Four legs hold up a folding warning triangle of about 0.7 kg. Each swings 108° on a hinge whose axis leans 13° outward. Dimensions are from that axis and from the hinge's lower jaw.

- The hinge slot is 2.3 mm high. The block around it reaches 14 mm from the axis when the leg is stowed.
- A 4 mm rivet passes through, and a 10 mm disc spring presses the leg on the jaw with 500 N.
- A soft foot cap fits on the end, 194 mm out and 64 mm below the jaw, pointing parallel to the axis. Its socket takes a 12 × 2 mm section and has beads of 1.5 mm radius, 0.7 mm proud, 3.5 mm above the end.
- Stowed, the leg should lie nearly level along the sign.
- The foot carries 6.7 N.
- Outdoor use in rain and salt.
- 1,200,000 a year are needed.

The rivet hole leaves 7.7 mm of a 12 × 2 mm strip. There 6.7 N × 194 mm gives at most 255 MPa, which C45 bears as rolled, without hardening. Flat strip also gives the spring a face to press on, which round wire would not.

The leg runs flat for 16 mm so that the bend starts outside the block. It then drops 17°. Stowed, the leaning axis takes back 13° of that, so the leg lies within about 4° of level. The last 10 mm turns down into the foot, with a notch in each edge for the cap's beads.

Legs are pierced, cropped and bent from strip of their own width. The bends, 3 mm inside, then lie across the rolling direction, where C45 can take that radius. Tumbling and black paint finish them.

CAD program (CadQuery, mm):

```python
"""Leg. The origin is on the hinge axis, in the middle of the strip's thickness: the lower jaw is at z = -1."""

from math import cos, radians, sin, tan
import cadquery as cq

LEG_W = 12
LEG_T = 2
LEG_R = 3
LEG_ROOT, LEG_RUN, LEG_DROP = 16, 186, 17
LEG_TIP, LEG_HOLE, TIP_R = 10.2, 4.3, 1
NOTCH_R, NOTCH_DEPTH, NOTCH_UP = 1.5, 0.7, 3.5  # beads in the foot lock into notches of the leg's tip
KNEE = (LEG_ROOT + LEG_RUN * cos(radians(LEG_DROP)), -LEG_RUN * sin(radians(LEG_DROP)))
TIP = (KNEE[0], 0, KNEE[1] - LEG_TIP)


def notches():
    """In both edges of a leg's tip, which ends on z = 0."""
    return (
        cq.Workplane("YZ")
        .center(0, NOTCH_UP)
        .rarray(LEG_W + 2 * (NOTCH_R - NOTCH_DEPTH), 1, 2, 1)
        .circle(NOTCH_R)
        .extrude(LEG_T, both=True)
    )


def bends(side):
    """Sharp corners of the leg's upper (side = 1) or lower (side = -1) face, as (x, z)."""
    t = side * LEG_T / 2
    return [
        (LEG_ROOT + t * tan(radians(LEG_DROP / 2)), t),
        (KNEE[0] + t, KNEE[1] + t * tan(radians((90 - LEG_DROP) / 2))),
    ]


def bend_edges(side):
    """Selects the two edges across the leg at its bends."""
    (x1, z1), (x2, z2) = bends(side)
    return cq.selectors.NearestToPointSelector((x1, 0, z1)) + cq.selectors.NearestToPointSelector((x2, 0, z2))


leg = (
    cq.Workplane("XZ")
    .polyline(
        [(0, LEG_T / 2)]
        + bends(1)
        + [(TIP[0] + LEG_T / 2, TIP[2]), (TIP[0] - LEG_T / 2, TIP[2])]
        + bends(-1)[::-1]
        + [(0, -LEG_T / 2)]
    )
    .close()
    .extrude(LEG_W / 2, both=True)
)
leg = leg.edges(bend_edges(1)).fillet(LEG_R + LEG_T)
leg = leg.edges(bend_edges(-1)).fillet(LEG_R)
leg = leg.faces("<Z").edges("|X").fillet(TIP_R)
leg = leg.cut(notches().translate(TIP))
leg = leg.union(cq.Workplane("XY").circle(LEG_W / 2).extrude(LEG_T / 2, both=True))
leg = leg.cut(cq.Workplane("XY").circle(LEG_HOLE / 2).extrude(LEG_T, both=True))

result = leg
```
